On its small wheels a sewer crawler must run in a 150 mm pipe; each has an O-ring of 7 mm cord as tyre, 66 mm across and 37.5 mm from the centre plane. Measured from that plane, the hull's side is at 30 mm. A fixed bearing carrier stands out of it, 48 mm across to 33 mm, 30 mm across to 43.5 and 23 mm across to 49. The axle has a shoulder at 49.5 mm, then an 11 mm hexagon to 57.5 with an M5 thread in its end. The button-head screw there, 9.5 mm across its head, has a washer 16 mm across and 2.5 mm thick. A larger wheel can be added outside on a sleeve of 41 mm bore, which seats at 52 mm, has a hollow 21 mm across from there to 61.5 and an 11 mm bore beyond, which clears the axle screw's head, and is held by two M5 screws 32 mm apart that reach in to 44.5 mm. Peak torque is 4.5 N m. Weight helps the crawler's grip. It runs in sewage; 240 a year.

Brass suits this wheel: it turns and broaches easily, stands sewage and adds weight. I turn it from bar and broach the hexagon.

The wheel is hollow on the hull's side and reaches over the carrier, which brings the tyre close to the hull. The bores step with the carrier and clear its boss and nose by 0.5 mm.

The tyre lies in a round groove, 52 mm across at its floor. The rim is 62 mm inside the tyre but only 56 mm outside it. In a 150 mm pipe the wall curves up there, and a 62 mm rim would touch it before the rubber did.

The 40.97 mm hub centres the sleeve. The boss ends at 58 mm, past the axle's end, so the axle's screw clamps the wheel through its washer, which bridges the hexagon; the screw's head alone would pass through. The two M5 threads are cut before the hollow is bored, because they just break into it.

CAD program (CadQuery, mm):

```python
"""Small wheel. It stays on the axle; spacer hub and large wheel are screwed on to it."""

import math
import cadquery as cq

PITCH = {1.6: 0.35, 2: 0.4, 2.5: 0.45, 3: 0.5, 4: 0.7, 5: 0.8, 6: 1}  # ISO 261 coarse
LEAD = 0.4  # lead-in chamfer of bores and spigots
PLAY = 0.03  # a spigot or journal is this much under its bore
CARRIER_BOSS_D, CARRIER_BOSS_END, CARRIER_NOSE_D, CARRIER_END = 30, 43.5, 23, 49
SMALL_IN, SMALL_OUT, SMALL_IN_D, SMALL_OUT_D = 31, 43, 62, 56
SMALL_TYRE_D, SMALL_TYRE_CORD, SMALL_TYRE_AT = 59, 7, 37.5
SMALL_RECESS_D, SMALL_RECESS, SMALL_PLAY = 49.5, 34, 0.5  # it runs this far from the carrier
SMALL_HUB_D, SMALL_FACE, SMALL_THREAD, SMALL_BOSS_D, SMALL_END = 41, 52, 8.7, 20, 58  # alone, the small wheels pass a 150 mm pipe while the crawler's camera head is kept near level
HUB_SEAT = CARRIER_END + SMALL_PLAY
AXLE_HEX = 11
WHEEL_SCREW_R = 16


def corners(profile):
    """(radius, z) of a turned outline given as (diameter, z), or (diameter, z, chamfer) at a broken corner."""
    points, out = [cq.Vector(p[0] / 2, p[1]) for p in profile], []
    for k, p in enumerate(profile):
        near = (points[k - 1], points[(k + 1) % len(points)])
        out += [points[k] + (q - points[k]).normalized() * p[2] for q in near] if len(p) > 2 else [points[k]]
    return [(p.x, p.y) for p in out]


def turned(profile):
    return cq.Workplane("XZ").polyline(corners(profile)).close().revolve(360, (0, 0, 0), (0, 1, 0))


def point_of(d):
    """Height of a 118 degree drill point."""
    return d / 2 / math.tan(math.radians(59))


def core(m):
    return round(m - PITCH[m], 2)


def tapped(m, depth):
    """A blind tapped hole, drilled two pitches deeper; like all holes it runs from z = 0 toward -z."""
    end = depth + 2 * PITCH[m]
    return turned([(0, 0), (m, 0), (m, -depth), (core(m), -depth), (core(m), -end), (0, -end - point_of(core(m)))])


def hexagon(across_flats):
    return cq.Workplane("XY").polygon(6, across_flats / math.cos(math.radians(30)))


WHEEL_SCREWS = [(-WHEEL_SCREW_R, 0), (WHEEL_SCREW_R, 0)]
SMALL_BORE = AXLE_HEX - 0.2  # before it is broached
SMALL_WHEEL = [
    (SMALL_RECESS_D, SMALL_IN), (SMALL_IN_D, SMALL_IN, 0.5), (SMALL_IN_D, SMALL_TYRE_AT), (SMALL_OUT_D, SMALL_TYRE_AT), (SMALL_OUT_D, SMALL_OUT, 0.5),
    (SMALL_HUB_D - PLAY, SMALL_OUT), (SMALL_HUB_D - PLAY, SMALL_FACE, LEAD), (SMALL_BOSS_D, SMALL_FACE), (SMALL_BOSS_D, SMALL_END, 0.5), (SMALL_BORE, SMALL_END),
    (SMALL_BORE, HUB_SEAT, LEAD), (CARRIER_NOSE_D + 2 * SMALL_PLAY, HUB_SEAT), (CARRIER_NOSE_D + 2 * SMALL_PLAY, CARRIER_BOSS_END + SMALL_PLAY),
    (CARRIER_BOSS_D + 2 * SMALL_PLAY, CARRIER_BOSS_END + SMALL_PLAY), (CARRIER_BOSS_D + 2 * SMALL_PLAY, SMALL_RECESS), (SMALL_RECESS_D, SMALL_RECESS),
]

# round groove for the tyre
groove = (
    cq.Workplane("XZ")
    .moveTo(SMALL_TYRE_D / 2 + SMALL_TYRE_CORD / 2, SMALL_TYRE_AT)
    .slot2D(2 * SMALL_TYRE_CORD, SMALL_TYRE_CORD)
    .revolve(360, (0, 0, 0), (0, 1, 0))
)

wheel = turned(SMALL_WHEEL).cut(groove).cut(hexagon(AXLE_HEX).extrude(SMALL_END))
for x, y in WHEEL_SCREWS:
    wheel = wheel.cut(tapped(5, SMALL_THREAD).translate((x, y, SMALL_FACE)))

result = wheel
```
